- Outer body of a robot joint. It holds the joint's works and carries the next link at right angles. The same piece serves two places in the arm.
- Datum: joint axis, z = 0 at the driven face. Angles count from the side face's direction, anticlockwise seen from the cap.
- A rubber seam ring, 139.5 across and 3 deep, is bonded in from z = 4 up.
- Works: up to 134.5 across. At z = 81.5 a motor casing presents a flange, a 97 spigot and six M6 screws on a 121 circle, from 30°. The brake seats at z = 129.5 and needs access.
- Six M5 screws on a 125 circle, from 10°, are tightened from above, past that flange.
- Side face: 92 from the axis, centred at z = 80. It takes either a tube flange (40 pilot, eight M5 on 66, two 6 mm dowels on 66) or another joint (same pilot, six M5 on 125, two 6 mm dowels on 100). Clockwise from the top, seen from outside, the tube's dowels start at 0° and its screws at 22.5°; the joint's dowels start at 88.5° and its screws at 18.5°.
- A cap closes the top with three M3 screws at radius 62.8, from 60°. Its pillars reach down to z = 89.5.
- Leads pass from the motor up to the cap, and out through the side face. The motor's leads stand out of its casing at 120° and z = 116.5, and the housing is lowered over them.
- Load: 333 N m peak at the side face. Indoors. 120 a year.

A hollow tee with a web inside would leave most of a solid block as chips, and 120 a year will not repay a die-casting tool. Sand-cast A356 suits it, with the seats milled.

The barrel is 146 outside with a 136 bore. The side branch is 144 across with 5.5 mm walls; at 333 N m it sees about 4 MPa, so casting sets the wall, not strength. Its face is 12 mm thick for the threads, and has both hole patterns, so one pattern serves both places.

An 8 mm web at z = 81.5 sits on the motor casing. Six 9.1 mm holes in it let a key and the M5 heads through, and a notch passes the motor leads.

The rim slopes at 20°. It is highest over the branch, which reaches z = 152, and falls to about 102 opposite. That is below the brake's seat, so the brake and the motor's plug can be reached from the side. The power plug stands on the branch's side, from z = 110 to 151, behind a rim of about 155, so it is pulled from above.

CAD program (build123d, mm):

```python
"""Large housing."""

import math
from functools import cache
from typing import NamedTuple
from build123d import *

PITCH = {2: 0.4, 3: 0.5, 4: 0.7, 5: 0.8, 6: 1, 8: 1.25, 10: 1.5, 12: 1}  # M12 is fine pitch
TAP_DRILL = {2: 1.6, 3: 2.5, 4: 3.3, 5: 4.2, 6: 5, 8: 6.8, 10: 8.5, 12: 11}
CLEAR = {2: 2.4, 3: 3.4, 4: 4.5, 5: 5.5, 6: 6.6, 8: 9, 10: 11}
HEAD = {2: 3.8, 3: 5.5, 4: 7, 5: 8.5, 6: 10, 8: 13, 10: 16}  # ISO 4762
COUNTERBORE = {3: 6, 4: 8, 5: 9.5, 6: 11}
SHOULDER_LEAN = 88.5
WRIST_PITCH = 18.5
WRIST_YAW = 90
SEAM = 4
CAP_SLOPE = 20
REGISTER = 1
ENCODER_TOP = 12
FOOT_SCREWS = 6
FOOT_ANGLE = 10
SPACER = 4
PILLAR_ANGLES = (60, 180, 300)
MOTOR_LEAD_ANGLE = 120
LEAD_NOTCH, LEAD_NOTCH_D = 5, 18  # in the housing's web, to pass the motor leads
TRUNK_LEAD, BRANCH_LEAD = 3.4, 2.8  # 4 and 2.5 mm2, PTFE


class Mount(NamedTuple):
    """A screwed face between two links: pilot bore, screw circle, the wall that is tapped, and two dowels that carry the torque."""
    pilot: float
    pcd: float
    count: int
    m: int
    wall: float
    dowel: tuple  # diameter, length, and how far it stands out


class Stub(NamedTuple):
    """The side branch of a housing: height of its axis, length, diameter and face."""
    z: float
    length: float
    d: float
    mount: Mount


class Size(NamedTuple):
    """One size of joint. z runs from the driven face toward the cap."""
    name: str
    d: float  # housing
    wall: float
    rim_z: float
    height: float
    cap_r: float
    stub: Stub
    mount: Mount  # the output flange's pilot and dowels, and its screws into the inner race
    flange_t: float
    foot_pcd: float  # its screws into the driven face
    hub_d: float  # crossed roller bearing: bore, race, width
    race_d: float
    race_w: float
    gear: int  # strain wave gear: size, outside, screw circle, ring, cup, boss
    gear_d: float
    gear_pcd: float
    ring_t: float
    cup_d: float
    cup_length: float
    ratio: int
    ring_spigot: tuple  # of the circular spline, in the outer race: diameter, length
    cup_bore: float
    boss_t: float
    boss_pcd: float
    boss_m: int
    tube_d: float
    lead_d: float  # each of the three leads in the wire tube
    shaft_seal: tuple  # bore, outside, width
    tube_seal: tuple
    plate_d: float  # front plate and motor casing
    plate_t: float
    recess_d: float
    case_pcd: float
    case_m: int
    case_t: float
    web_t: float
    stator_d: float  # frameless motor
    stator_length: float
    stack: float
    rotor_d: float
    rotor_bore: float
    bearing: tuple  # name, bore, outside, width, inner ring
    retainer: tuple  # of the front bearing: screw circle, screw, length
    brake: tuple  # outside, height, screw circle, screw
    plug_at: tuple  # the power plug's lower end: x, z
    screws: tuple  # lengths: output, cup, gear, case, brake
    motor_torque: float
    rated: float  # motor torque x ratio x 0.73, or 0.69 in the small joint; the gears bear a mean torque of 281, 140 and 51 N m
    peak: float
    speed: float
    brake_torque: float
    grams: tuple  # inner race, outer race, circular spline, flexspline, wave generator, stator, rotor, brake

    bore_r = property(lambda s: s.d / 2 - s.wall)
    flange_d = property(lambda s: 2 * s.bore_r - 1.5)
    race_top = property(lambda s: s.flange_t + s.race_w)
    hub_top = property(lambda s: s.race_top + 0.5)
    gear_top = property(lambda s: s.hub_top + s.cup_length)
    plate_top = property(lambda s: s.gear_top + s.plate_t)
    recess_z = property(lambda s: s.plate_top - 1.5)
    front_z = property(lambda s: s.recess_z - s.bearing[3])
    shoulder_d = property(lambda s: s.bearing[2] - 5)
    retainer_d = property(lambda s: s.retainer[0] + CLEAR[s.retainer[1]] + 3)
    web_z = property(lambda s: s.plate_top + s.case_t)
    web_top = property(lambda s: s.web_z + s.web_t)
    casing_d = property(lambda s: s.stator_d + 7)
    web_bore = property(lambda s: s.casing_d + 2)
    stack_z = property(lambda s: s.plate_top + (s.stator_length - s.stack) / 2)
    rear_z = property(lambda s: s.plate_top + s.stator_length + 1.5)
    casing_top = property(lambda s: s.rear_z + s.bearing[3] + 2.5)
    brake_top = property(lambda s: s.casing_top + s.brake[1])
    brake_seat = property(lambda s: s.brake_top - REGISTER)
    brake_pilot = property(lambda s: s.bearing[2] - 1)
    board_z = property(lambda s: s.brake_top + ENCODER_TOP + SPACER)
    lead_z = property(lambda s: s.rear_z - 3.5)
    pillar_r = property(lambda s: s.bore_r - 5.2)
    tail_d = property(lambda s: s.bearing[1] - 1)
    flat_x = property(lambda s: s.tail_d / 2 - SHAFT_FLAT)


DOWEL_6, DOWEL_5, DOWEL_4 = (6, 12, 3.8), (5, 10, 3.8), (4, 8, 2.8)
LARGE_MOUNT, MEDIUM_MOUNT, SMALL_MOUNT = Mount(40, 66, 8, 5, 12, DOWEL_6), Mount(28, 46, 8, 4, 10, DOWEL_5), Mount(22, 34.5, 6, 3, 8, DOWEL_4)
LARGE = Size(
    "Large", d=146, wall=5, rim_z=129, height=188, cap_r=13, stub=Stub(80, 92, 144, LARGE_MOUNT), mount=LARGE_MOUNT,
    flange_t=6, foot_pcd=125, hub_d=55, race_d=80, race_w=18, gear=32, gear_d=110, gear_pcd=100, ring_t=14, cup_d=82, cup_length=40, ratio=120, ring_spigot=(90, 3), cup_bore=26,
    boss_t=5, boss_pcd=40, boss_m=8, tube_d=16, lead_d=TRUNK_LEAD, shaft_seal=(28, 35, 4), tube_seal=(16, 22, 3),
    plate_d=131, plate_t=14, recess_d=112, case_pcd=121, case_m=6, case_t=3, web_t=8,
    stator_d=88, stator_length=40, stack=26, rotor_d=56, rotor_bore=30, bearing=("6805", 25, 37, 7, 28.8), retainer=(46, 3, 8), brake=(84, 18, 74, 4), plug_at=(58, 110),
    screws=(16, 14, 30, 25, 20), motor_torque=2.4, rated=210, peak=333, speed=150, brake_torque=2.6, grams=(340, 1200, 420, 170, 300, 720, 300, 450))
MEDIUM = Size(
    "Medium", d=116, wall=4.5, rim_z=106, height=152, cap_r=12, stub=Stub(66, 66, 112, Mount(66, 80, 8, 5, 10, DOWEL_5)), mount=MEDIUM_MOUNT,
    flange_t=4, foot_pcd=98, hub_d=35, race_d=60, race_w=15, gear=25, gear_d=85, gear_pcd=75, ring_t=10, cup_d=63, cup_length=32, ratio=120, ring_spigot=(67, 3), cup_bore=17,
    boss_t=4, boss_pcd=25, boss_m=5, tube_d=14, lead_d=BRANCH_LEAD, shaft_seal=(22, 28, 4), tube_seal=(14, 20, 3),
    plate_d=102, plate_t=13.5, recess_d=85, case_pcd=93, case_m=5, case_t=3, web_t=7,
    stator_d=70, stator_length=30, stack=20, rotor_d=42, rotor_bore=23, bearing=("6804", 20, 32, 7, 23.8), retainer=(39, 3, 8), brake=(70, 13, 60, 3), plug_at=(45, 89),
    screws=(12, 10, 25, 20, 16), motor_torque=1.2, rated=105, peak=157, speed=150, brake_torque=1.1, grams=(200, 600, 190, 80, 150, 380, 130, 240))
SMALL = Size(
    "Small", d=92, wall=4, rim_z=86, height=126, cap_r=11, stub=Stub(50, 66, 90, SMALL_MOUNT), mount=SMALL_MOUNT,
    flange_t=3, foot_pcd=76, hub_d=25, race_d=44, race_w=12, gear=17, gear_d=60, gear_pcd=54, ring_t=6.5, cup_d=44, cup_length=24, ratio=100, ring_spigot=(48, 2.5), cup_bore=12,
    boss_t=3, boss_pcd=18, boss_m=4, tube_d=10, lead_d=BRANCH_LEAD, shaft_seal=(17, 23, 3), tube_seal=(10, 14, 3),
    plate_d=79, plate_t=10.5, recess_d=63, case_pcd=71, case_m=4, case_t=2, web_t=5,
    stator_d=50, stator_length=22, stack=14, rotor_d=30, rotor_bore=17, bearing=("6802", 15, 24, 5, 17.9), retainer=(28.5, 2, 6), brake=(54, 12, 42, 3), plug_at=(35, 68),
    screws=(10, 8, 16, 16, 14), motor_torque=0.35, rated=24, peak=54, speed=180, brake_torque=0.35, grams=(85, 230, 65, 30, 55, 140, 45, 120))
CASE_SCREWS = 6
CAST_R = 3
SHAFT_FLAT = 0.5
ON_END = (Align.CENTER, Align.CENTER, Align.MIN)


def polar(r, angle):
    return r * math.cos(math.radians(angle)), r * math.sin(math.radians(angle))


def circle_of(pcd, count, start=None):
    return [polar(pcd / 2, (180 / count if start is None else start) + 360 / count * k) for k in range(count)]


def top(z):
    return Plane.XY.offset(z)


def outline(points, plane=Plane.XY):
    """A closed sketch through (u, v) or (u, v, corner radius)."""
    with BuildSketch() as sketch:
        Polygon(*[p[:2] for p in points], align=None)
        for p in points:
            if len(p) > 2:
                fillet(sketch.vertices().sort_by_distance((*p[:2], 0))[0], p[2])
    face = sketch.face()
    return plane * (face if face.normal_at().Z > 0 else -face)


def window(u0, u1, v0, v1, r=0):
    return [(u, v, r) if r else (u, v) for u, v in ((u0, v0), (u1, v0), (u1, v1), (u0, v1))]


def turn(section, mode=Mode.ADD):
    revolve(outline(section, Plane.XZ), Axis.Z, mode=mode)


def rod(plane, points, d, length, mode=Mode.ADD):
    with Locations(*[Location(plane) * Pos(*p) for p in points]):
        Cylinder(d / 2, length, align=ON_END, mode=mode)


class Holes(NamedTuple):
    """Like holes that enter a face. d: the drill, reamer or thread; depth: of the full diameter or thread."""
    face: Plane
    points: list
    d: float
    depth: float
    kind: str = "drill"  # or "tap", "ream"
    blind: bool = False
    counterbore: tuple = ()
    countersink: float = 0

    drill_d = property(lambda h: {"drill": h.d, "ream": round(h.d - 0.2, 1), "tap": TAP_DRILL.get(h.d)}[h.kind])
    drill_depth = property(lambda h: h.depth + h.blind * {"drill": 0, "ream": 1, "tap": 2.5 * PITCH.get(h.d, 0)}[h.kind])


def tapped(face, points, m, depth, blind=False):
    return Holes(face, points, m, depth, "tap", blind)


def cleared(face, points, m, depth, sunk=False):
    return Holes(face, points, CLEAR[m], depth, counterbore=(COUNTERBORE[m], m + 0.5) if sunk else ())


def bore(*groups):
    for h in groups:
        r, core = h.d / 2, h.drill_d / 2
        mouth = [(r, 0)]
        if h.counterbore:
            mouth = [(h.counterbore[0] / 2, 0), (h.counterbore[0] / 2, -h.counterbore[1]), (r, -h.counterbore[1])]
        if h.countersink:
            mouth = [(h.countersink / 2, 0), (r, r - h.countersink / 2)]
        end = [(core, -h.depth), (core, -h.drill_depth)] if h.blind and h.kind != "drill" else []
        section = outline([(0, 0), *mouth, (r, -h.depth), *end, (0, -h.drill_depth - 0.6 * core * h.blind)], Plane.XZ)
        tool = Solid.revolve(section, 360, Axis.Z)
        with Locations(*[Location(h.face) * Pos(*p) for p in h.points]):
            add(tool, mode=Mode.SUBTRACT)


def stub_face(stub):
    return Plane((stub.length, 0, stub.z), (0, 0, 1), (1, 0, 0))


def stub_room(stub, wall):
    """The cored hollow of a stub, behind its face."""
    r, length = stub.d / 2 - wall, stub.length - stub.mount.wall
    return stub_face(stub).offset(-stub.length) * Solid.revolve(outline([(0, 0), (r, 0), (r, length, CAST_R), (0, length)], Plane.XZ), 360, Axis.Z)


def dowel_places(mount):
    return circle_of(mount.pcd, 2, 0)


def mount_holes(face, mount):
    return [tapped(face, circle_of(mount.pcd, mount.count), mount.m, mount.wall), dowel_seats(face, dowel_places(mount), mount.dowel)]


def foot_circle(s, angle=0):
    return circle_of(s.foot_pcd, FOOT_SCREWS, FOOT_ANGLE + angle)


def foot_dowels(s, angle=0):
    return circle_of(s.gear_pcd, 2, angle)


def foot_holes(face, s, angle, wall=0):
    """Where a joint is screwed on, turned by this angle; the threads go through a wall, or are blind."""
    depth = wall + 1 if wall else s.screws[0] - s.flange_t + 1.5
    return [tapped(face, foot_circle(s, angle), s.mount.m, depth, blind=not wall), dowel_seats(face, foot_dowels(s, angle), s.mount.dowel)]


def stub_holes(s):
    """A stub takes a tube's flange on its inner circle, or a joint on its outer one: the shoulder, or either of the first two wrist joints."""
    face, mount = stub_face(s.stub), s.stub.mount
    angles = {LARGE: [-SHOULDER_LEAN], MEDIUM: [], SMALL: [-WRIST_PITCH, -WRIST_YAW]}[s]
    return [*mount_holes(face, mount), *[h for angle in angles for h in foot_holes(face, s, angle, mount.wall)]]


def dowel_seats(face, points, dowel, through=0):
    return Holes(face, points, dowel[0], through or dowel[1] - dowel[2], "ream", not through)


def rim_plane(s, lift=0):
    """Housing and cap part on this slope, highest over the stub."""
    return Plane(Pos(0, 0, s.rim_z + lift) * Rot(0, -CAP_SLOPE, 0))


def web_holes(s):
    return [cleared(top(s.web_top), circle_of(s.case_pcd, CASE_SCREWS), s.case_m, s.web_t),
            tapped(top(s.web_top), [polar(s.pillar_r, a) for a in PILLAR_ANGLES], 3, s.web_t),
            Holes(top(s.web_top), foot_circle(s), HEAD[s.mount.m] + 0.6, s.web_t)]


def lead_notch(s):
    return polar(s.web_bore / 2 + LEAD_NOTCH - LEAD_NOTCH_D / 2, MOTOR_LEAD_ANGLE)


def seam_seat(s):
    return 2 * s.bore_r + 3.5, SEAM + 3


@cache
def make_housing(s):
    """A tee: the barrel holds the joint by an inner web, the stub carries the next link."""
    stub, axis = s.stub, Plane((0, 0, s.stub.z), (0, 0, 1), (1, 0, 0))
    with BuildPart() as housing:
        rod(top(SEAM), [(0, 0)], s.d, s.height)
        rod(axis, [(0, 0)], stub.d, stub.length)
        rod(top(0), [(0, 0)], 2 * s.bore_r, 2 * s.height, Mode.SUBTRACT)
        add(stub_room(stub, s.wall + 0.5), mode=Mode.SUBTRACT)
        turn(window(s.web_bore / 2, s.bore_r, s.web_z, s.web_top))
        rod(top(s.web_z), [lead_notch(s)], LEAD_NOTCH_D, s.web_t, Mode.SUBTRACT)
        split(bisect_by=rim_plane(s), keep=Keep.BOTTOM)
        rod(top(0), [(0, 0)], *seam_seat(s), Mode.SUBTRACT)
        bore(Holes(stub_face(stub), [(0, 0)], stub.mount.pilot, stub.mount.wall), *stub_holes(s), *web_holes(s))
    return housing.part


result = make_housing(LARGE)
```
